- Carries a robot's hand on the end of its forearm. Datum: the point where the roll and bend axes cross.
- Behind, 215 mm back: a reducer face with twelve M10 threads on a 150 mm circle and a 100 mm recess 6 mm deep.
- Right, 62 mm out: a second reducer with a 90 mm spigot 4 mm long and twelve M10 screws on a 120 mm circle.
- Left: a journal with a 42.04 mm root, its shoulder 61 mm out.
- Inside: two shaft bearings, 62 mm outside, from 80 to 56 mm behind the datum.
- Also inside: two mitre gears 84 mm across and two of 49 mm, which mesh about the datum and are put in from the right. A 5 mm key must reach the screw of one from the front, along the roll axis.
- The hand bends 125 degrees each way. Its cheeks stand 66 mm to either side, its nose sweeps at 78 mm radius, and its corner passes 57 mm from the roll axis.
- Peaks: 3,400 N m bending, 3,500 N m twist.
- To set the roll and bend axes, a pin gauge enters two 6 mm reamed holes from above: one in the back flange, 205 mm behind the datum, and one in the barrel, 25 mm to its right.
- Greased inside, IP54.
- 400 a year.

The swinging hand limits the neck, so I make it as thick as will pass: 110 mm outside, against a corner at 57 mm radius. With the 62 mm bearing bore inside, 3,400 N m gives 29 MPa of bending and 3,500 N m gives 15 MPa of shear. The stress is low, but a slim neck needs stiffness, and ductile iron has more than twice that of aluminium.

A cored sand casting forms the neck, the cross barrel and the gear room in one piece. The barrel is 148 mm across and 124 mm wide, about 4 mm clear of nose and cheeks.

The back flange is faced to 21 mm under its twelve screws and has a 5 mm spigot. The bearing bore is cut from behind to a shoulder. The right face takes the reducer's spigot in a 90.04 mm bore. The left boss is bored to 42 mm, to press the journal in.

Two threaded holes in the barrel serve for grease and are closed by flush plugs, because the hand passes over them. The front one also lets in the key for the mitre gear's screw.

The part in CadQuery (millimetres):

```python
"""Wrist housing. The origin is the datum; z points forward along the roll axis, x up and y to the right.
So a place that looks "behind" (+x) looks up on this part, and one that looks "ahead" looks down."""

import math
import cadquery as cq

DRAFT = 1.5  # on castings
SLIP = 0.04
FOREARM_L = 1280
FOREARM_END = 975
JOURNAL_ROOT = 42
JOURNAL_SHOULDER = 61
NECK_R, WRIST_BACK, WRIST_HALF, WRIST_R = 55, FOREARM_END + 90 - FOREARM_L, 62, 73
BOLT_GRIP = 21
LEAD_IN = 0.5  # at the mouth of a bore that takes a part, at 30 degrees
LEAD_IN_DEPTH = LEAD_IN * math.sqrt(3)


def spun(points, plane="XZ"):
    """A body of revolution about the y of a sketch plane, through (radius, height)."""
    return cq.Workplane(plane).polyline(points).close().revolve(360, (0, 0, 0), (0, 1, 0))


def rim(*centre):
    """Selects the round edge about a centre."""
    return cq.selectors.NearestToPointSelector(centre)


def tapped(depth, thread):
    """An M10 hole along -z: the thread at its major diameter, the blind end with the drill's point."""
    r = 8.5 / 2
    return spun([(0, 0), (5, 0), (5, -thread), (r, -thread), (r, -depth), (0, -depth - 0.3 * 8.5)])


# Neck, with the bolted flange and its spigot
neck = (
    spun([(0, WRIST_BACK - 5), (50 - SLIP / 2, WRIST_BACK - 5), (50 - SLIP / 2, WRIST_BACK), (91, WRIST_BACK),
          (91, -193), (NECK_R, -189), (NECK_R, 0), (0, 0)])
    .edges(rim(0, 0, -193)).fillet(4)
    .edges(rim(0, 0, -189)).fillet(8)
)

# Drum across the neck: it tapers both ways from its parting, and its far edges are rounded
drum = (
    cq.Workplane("XZ").circle(WRIST_R + 1).extrude(WRIST_HALF, taper=DRAFT)
    .union(cq.Workplane("ZX").circle(WRIST_R + 1).extrude(WRIST_HALF + 3, taper=DRAFT))
    .faces("<Y or >Y").edges().fillet(4)
)

# Cast room inside
neck_room = (
    cq.Workplane("XY", origin=(0, 0, -53)).circle(45).extrude(53)
    .faces("<Z").edges().fillet(3)
    .cut(cq.Workplane("XY").box(120, 10, 120).translate((0, -48, 0)))
)
passage = cq.Workplane("XY", origin=(0, 0, -250)).circle(27).extrude(220)
wrist_room = (
    spun([(0, -43), (50, -43), (50, 40), (41, 48), (41, 90), (0, 90)], "XY")
    .edges(rim(0, -43, 0)).fillet(8)
    .edges(rim(0, 40, 0)).fillet(6)
)
core = wrist_room.union(neck_room).union(passage)

housing = neck.union(drum).cut(core)

# Machined faces: under the bolt heads and at the carrier
housing = housing.cut(
    cq.Workplane("XY", origin=(0, 0, WRIST_BACK + BOLT_GRIP)).circle(100).circle(65).extrude(6)
).cut(
    cq.Workplane("ZX", origin=(0, WRIST_HALF, 0)).circle(80).extrude(6)
)

# Bores: neck with its relief, carrier, and journal with its shoulder
neck_mouth = WRIST_BACK - 5
neck_bore = spun([(0, -56), (31.2, -56), (31.2, -58), (31, -58), (31, neck_mouth + LEAD_IN_DEPTH),
                  (31 + LEAD_IN, neck_mouth), (0, neck_mouth)])
carrier_r = 45 + SLIP / 2
carrier_bore = spun([(0, 46), (carrier_r, 46), (carrier_r, WRIST_HALF - LEAD_IN_DEPTH),
                     (carrier_r + LEAD_IN, WRIST_HALF), (0, WRIST_HALF)], "XY")
journal_r = JOURNAL_ROOT / 2
journal_bore = spun([(0, -41), (journal_r, -41), (journal_r, -JOURNAL_SHOULDER + LEAD_IN_DEPTH),
                     (journal_r + LEAD_IN, -JOURNAL_SHOULDER), (28, -JOURNAL_SHOULDER),
                     (28, -JOURNAL_SHOULDER - 4), (0, -JOURNAL_SHOULDER - 4)], "XY")
housing = housing.cut(neck_bore).cut(carrier_bore).cut(journal_bore)

# Clearance holes of the wrist bolts
housing = housing.cut(
    cq.Workplane("XY", origin=(0, 0, WRIST_BACK + BOLT_GRIP))
    .polarArray(75, 15, 360, 12).circle(5.5).extrude(-BOLT_GRIP - 1)
)

# Threads of the carrier bolts
carrier_thread = tapped(22.5, 18).val()
housing = housing.cut(
    cq.Workplane("ZX", origin=(0, WRIST_HALF, 0))
    .polarArray(60, 15, 360, 12)
    .eachpoint(lambda loc: carrier_thread.moved(loc), True)
)

# Grease plugs: both flush, as the hand passes over them; a nipple goes in for filling
plug = tapped(28, 15)
housing = housing.cut(plug.translate((0, 0, WRIST_R + 1))).cut(
    plug.rotate((0, 0, 0), (0, 1, 0), 90).translate((WRIST_R + 1, 0, 0))
)

# Reamed zero holes
for origin in ((91, 0, WRIST_BACK + 10), (WRIST_R + 1, 25, 0)):
    housing = housing.cut(cq.Workplane("YZ", origin=origin).circle(3).extrude(-12))

result = housing
```
